Dishes ride through a restaurant on a loose tray that lies in a fixed shelf.

Datum: the tray's rim plane.
- Shelf recess: flat floor 11 mm below the rim, 293 x 373 mm. Its sides slope outward to 305 x 385 mm at 3 mm below the rim, where a step widens it to 321 x 401 mm.
- The recess's short ends bow out by 13 mm in the middle; its corner radius at the rim is 56 mm.
- In the middle of each long side, the shelf has a finger notch 64 mm long that reaches under the tray's edge.
- Load: 10 kg of dishes, while it lies in the shelf.
- It is lifted out empty for cleaning, many times a day, and must hold a small spill.
- 3,000 a year.

The shelf carries the dishes, so the tray can be thin. I mould it in PC-ABS, which stands being dropped, with a 2.5 mm wall throughout. The floor lies flat on the shelf and the rim hangs 0.5 mm clear of the step, so the load goes straight down.

The outline follows the recess with about 0.6 mm of play all round: 320 x 400 mm over the rim. The sides slope by 8 mm over the 11 mm depth, which frees the moulding easily and leaves no steep corner to wipe.

Round the top runs a flat lip that overhangs the side by nearly 8 mm. Fingers in the notches lift there. Even with 10 kg aboard, 49 N on 64 mm of lip gives only about 6 MPa. The unsupported floor would sag visibly under that load, though, so full trays are cleared dish by dish.

The part in CadQuery (millimetres):

```python
"""Tray."""

import cadquery as cq

TRAY, TRAY_DEPTH, TRAY_FLARE, TRAY_WALL, TRAY_LIP = (320, 400, 56), 11, 8, 2.5, 6
BOW = 13


def tray_outline(size, grow, z):
    """A rounded rectangle with bowed ends."""
    x, y = size[0] / 2 + grow, size[1] / 2 + grow
    outline = (
        cq.Workplane("XY", origin=(0, 0, z))
        .moveTo(x, y - BOW)
        .threePointArc((0, y), (-x, y - BOW))
        .lineTo(-x, BOW - y)
        .threePointArc((0, -y), (x, BOW - y))
        .close()
        .val()
    )
    return outline.fillet2D(size[2] + grow, outline.Vertices())


def dish(size, *levels):
    """A ruled body through tray outlines, each given as z and how far it is grown."""
    return cq.Workplane(obj=cq.Solid.makeLoft([tray_outline(size, grow, z) for z, grow in levels], True))


def tray_body(t):
    slope = TRAY_FLARE / TRAY_DEPTH
    return dish(TRAY, (t - TRAY_DEPTH, slope * t - TRAY_FLARE - TRAY_LIP - 1.2 * t), (2, 2 * slope - TRAY_LIP - 1.2 * t))


result = (
    dish(TRAY, (-TRAY_DEPTH, -TRAY_FLARE - TRAY_LIP), (0, -TRAY_LIP))
    .union(dish(TRAY, (-TRAY_WALL, -0.1), (0, 0)))
    .cut(tray_body(TRAY_WALL))
)
```
